An inductive sensor with an M18 × 1 thread has to watch the end of a back gauge's travel. It is clamped between two nuts, 24 mm across flats, and weighs 55 g. What holds it is bolted to the vertical edge of a steel shelf, 12 mm high, which has two M5 threads 24 mm apart in its middle. The sensor points across the shelf, square to that edge, with its axis 40 mm above the line of the threads and midway between them. A moving block passes close to its face, so the sensor must keep its place under light knocks. The machine stands indoors in oily dust. Each has two, which makes 300 a year.

Threads and sensor both point the same way, so a flat plate is enough and no bend can be off angle. I laser cut it from 3 mm DC01, tumble off the burrs, and zinc plate it against rust.

The plate is 40 mm wide. That gives each 5.5 mm screw hole about 5 mm of metal to the side, and supports the nuts, which are about 28 mm across their corners. It ends 20 mm above the sensor's axis, just beyond the nuts, and 8 mm below the screws. The corners are rounded to 4 mm.

The sensor's hole is 18.5 mm, a free fit on the thread, so the nuts set how far it stands out. At 3 mm thick and 40 mm wide, the plate carries a 55 g sensor on a 40 mm lever with hardly any stress. The thickness is there for knocks.

The part in build123d (millimetres):

```python
"""Sensor tab. The origin is on the sensor's axis, in the face that lies against the shelf's edge; z is up."""

from build123d import *

SIDES = (-1, 1)  # left, right
RIGHT = (1, 0, 0)
LOW = (Align.CENTER, Align.CENTER, Align.MIN)
CUT = Mode.SUBTRACT
CLEAR = {3: 3.4, 4: 4.5, 5: 5.5, 6: 6.6, 8: 9, 10: 11, 12: 13.5, 16: 17.5, 24: 26, 30: 32}
HEAD = {2.5: 4.5, 3: 5.5, 4: 7, 5: 8.5, 6: 10, 8: 13, 10: 16, 12: 18, 16: 24, 24: 36}
FIXED_END_AXIS = 34  # from the shelf's top up to the sensor's axis
SENSOR_D = 18  # thread
SCREW_Z = 650
SHELF_TOP = SCREW_Z - FIXED_END_AXIS
SHELF_T = 12


def on(points, out, across=None):
    """Places at the points, with z along out and x along across."""
    return [Location(Plane(origin=p, z_dir=out, x_dir=across)) for p in points]


def rods(points, way, d, length, mode=Mode.ADD):
    with Locations(*on(points, way)):
        Cylinder(d / 2, length, align=LOW, mode=mode)


def drilled(points, way, d, depth):
    rods(points, way, d, depth, CUT)


def cleared(points, way, m, depth, sunk=0):
    """Clearance holes for screws of size m, counterbored by sunk."""
    drilled(points, way, CLEAR[m], depth)
    if sunk:
        drilled(points, way, HEAD[m] + (2 if m > 6 else 1), sunk)


def outline(corners):
    """A face from corners (u, v), or (u, v, radius) where one is rounded."""
    with BuildSketch(mode=Mode.PRIVATE) as shape:
        with BuildLine():
            Polyline(*[c[:2] for c in corners], close=True)
        make_face()
        for u, v, radius in [c for c in corners if len(c) == 3]:
            fillet(shape.vertices().sort_by_distance((u, v, 0))[0], radius)
    return shape.sketch


def rectangle(u, v, radius=0):
    (u0, u1), (v0, v1) = [s if isinstance(s, tuple) else (-s / 2, s / 2) for s in (u, v)]
    return outline([(*c, radius) if radius else c for c in ((u0, v0), (u1, v0), (u1, v1), (u0, v1))])


def prism(axis, section, span, mode=Mode.ADD):
    """Extrudes a section along an axis. It is drawn in (y, z) for X, (x, z) for Y and (x, y) for Z."""
    a, b = sorted(span) if isinstance(span, tuple) else (-span / 2, span / 2)
    plane = {"X": Plane.YZ.offset(a), "Y": Plane.XZ.offset(-b), "Z": Plane.XY.offset(a)}[axis]
    extrude(plane * (outline(section) if isinstance(section, list) else section), amount=b - a, dir=plane.z_dir, mode=mode)


screws = SHELF_TOP - SHELF_T / 2 - SCREW_Z
with BuildPart() as tab:
    prism("X", rectangle(40, (screws - 8, 20), 4), (0, 3))
    drilled([(0, 0, 0)], RIGHT, SENSOR_D + 0.5, 3)
    cleared([(0, s * 12, screws) for s in SIDES], RIGHT, 5, 3)

result = tab.part
```
